- The front length of the moulding under the top of a white, traditional bathroom wall cabinet. It fills the space between body and top board.
- Datum: the body's front face, at its upper edge, on the centre line.
- The body is 430 mm wide. The top board's underside is 24 mm above it, and the board reaches 23 mm beyond the body at the front and both sides.
- Below, it rests on a rail 18 mm deep and, at each end, on a post 26 mm wide.
- At x = ±215 a return of the same section carries on round the corner at 90 degrees. The returns lie on the side walls, which are up to 26 mm thick.
- Someone leaning on the top presses down with up to 140 N.
- Steam, drips and wet cloths.
- Made in a painted-board furniture shop, 20,000 a year.

The piece has to look like a classical crown, turn two corners and shed water. It is moulded from moisture-resistant MDF, as the ordinary grade swells in steam and drips. This board cuts cleanly across a profile and takes paint, and it is glued to the top board.

From the bottom, the section stands 3 mm out for 7 mm of height, steps out to 7 mm, then sweeps through a cove of 16 mm radius to 20 mm and ends in a 3 mm flat. The top board stands 3 mm further out. The section only widens on the way up, so a cutter reaches all of it from one side and no ledge faces upwards to hold water.

It runs 26 mm back from the body's face, so the same section covers the full thickness of the side walls when used for the returns. Both ends are mitred at 45 degrees through x = ±215, which makes it 470 mm long at the outer edge and 378 mm at the back.

The part in CadQuery (millimetres):

```python
"""Crown front."""

import cadquery as cq

WIDTH = 476
OVERHANG = 23
BODY_W = WIDTH - 2 * OVERHANG
CROWN_H, CROWN_IN = 24, 26  # the crown lies on the body, so far in from its face
CROWN_STEP, CROWN_STEP_H, CROWN_OUT, CROWN_FILLET = 3, 7, 20, 3
COVE_FOOT, COVE_R = 7, 16
start = -BODY_W / 2
end = BODY_W / 2

foot, head = (-COVE_FOOT, CROWN_STEP_H), (-CROWN_OUT, CROWN_H - CROWN_FILLET)
length = (
    cq.Workplane("YZ")
    .polyline(
        [
            head,
            (-CROWN_OUT, CROWN_H),
            (CROWN_IN, CROWN_H),
            (CROWN_IN, 0),
            (-CROWN_STEP, 0),
            (-CROWN_STEP, CROWN_STEP_H),
            foot,
        ]
    )
    .radiusArc(head, -COVE_R)
    .close()
    .extrude(WIDTH / 2, both=True)
)

# plan of the crown, mitred at both ends
plan = (
    cq.Workplane("XY")
    .polyline(
        [
            (start - CROWN_OUT, -CROWN_OUT),
            (end + CROWN_OUT, -CROWN_OUT),
            (end - CROWN_IN, CROWN_IN),
            (start + CROWN_IN, CROWN_IN),
        ]
    )
    .close()
    .extrude(CROWN_H)
)

result = length.intersect(plan)
```
